The front of a load-carrying robot rests on a beam that rocks about a lengthwise axis and carries a castor at each end. Measured from that axis, the beam takes a pressed-in hub of 40 mm diameter at the centre. The castor pads' top faces lie 16 mm above the axis, with M8 threads at 153 and 197 mm to either side. Fixed stops, 92 to 128 mm out with their undersides 46.5 mm above the axis, must meet the beam at 2° of tilt. The chassis walls before and behind leave 44 mm, and the floor plate lies 58 mm below the axis. Each castor pushes up with at most 2.5 kN, at a contact point that can swing out to 195 mm. The yearly need is 1,500.

I cut the beam by laser from 20 mm S355 plate, standing on edge, because bending is its main load. The stops fix the top edge at 42 mm above the axis and the pads fix the arms' underside at 16 mm, so the arms are 26 mm deep. Where they leave the deeper middle, 80 mm out, the worst moment is 2,500 N × 115 mm. That gives 287,500/(20 × 26²/6) = 128 MPa against a yield of 345 at this thickness.

The middle reaches 32 mm below the axis, which leaves 12 mm of steel under the hub, and R16 fillets lead into the arms. The hub's seat is bored after cutting, for the press fit. Four 9 mm holes drilled down through the edge let screws reach the pads from above.

The model, in CadQuery:

```python
"""Cross beam, drawn flat: z is the rocking axis, and y points up from it. CROSS_Z, ROCKER_TOP and CASTOR_H are heights above the ground."""

import cadquery as cq


def both(x, y):
    return [(-x, y), (x, y)]


ARM_T = 20
ROCKER_TOP = 136
CASTOR_X = 175
CROSS_Z = 94
CROSS_HALF = 212
HUB_D = 40
CASTOR_H = 100
CASTOR_PAD = (100, 80, 10)
PAD_SCREWS = both(22, 0)
CROSS_PAD_SCREWS = [(side * CASTOR_X + x, 0) for side in (-1, 1) for x, _ in PAD_SCREWS]


def symmetric(right):
    return right + [(-x, z) for x, z in right[::-1]]


pad, top = CASTOR_H + CASTOR_PAD[2] - CROSS_Z, ROCKER_TOP - CROSS_Z
right = [(24, -32), (80, pad), (CROSS_HALF, pad), (CROSS_HALF, top)]
beam = (
    cq.Workplane("XY")
    .polyline(symmetric(right))
    .close()
    .extrude(ARM_T / 2, both=True)
    .edges("|Z and (not <X) and (not >X)")
    .fillet(16)
    .faces(">Z")
    .workplane(origin=(0, 0, 0))
    .hole(HUB_D)
    .faces(">Y")
    .workplane(origin=(0, 0, 0))
    .pushPoints(CROSS_PAD_SCREWS)
    .hole(9)
)

result = beam
```
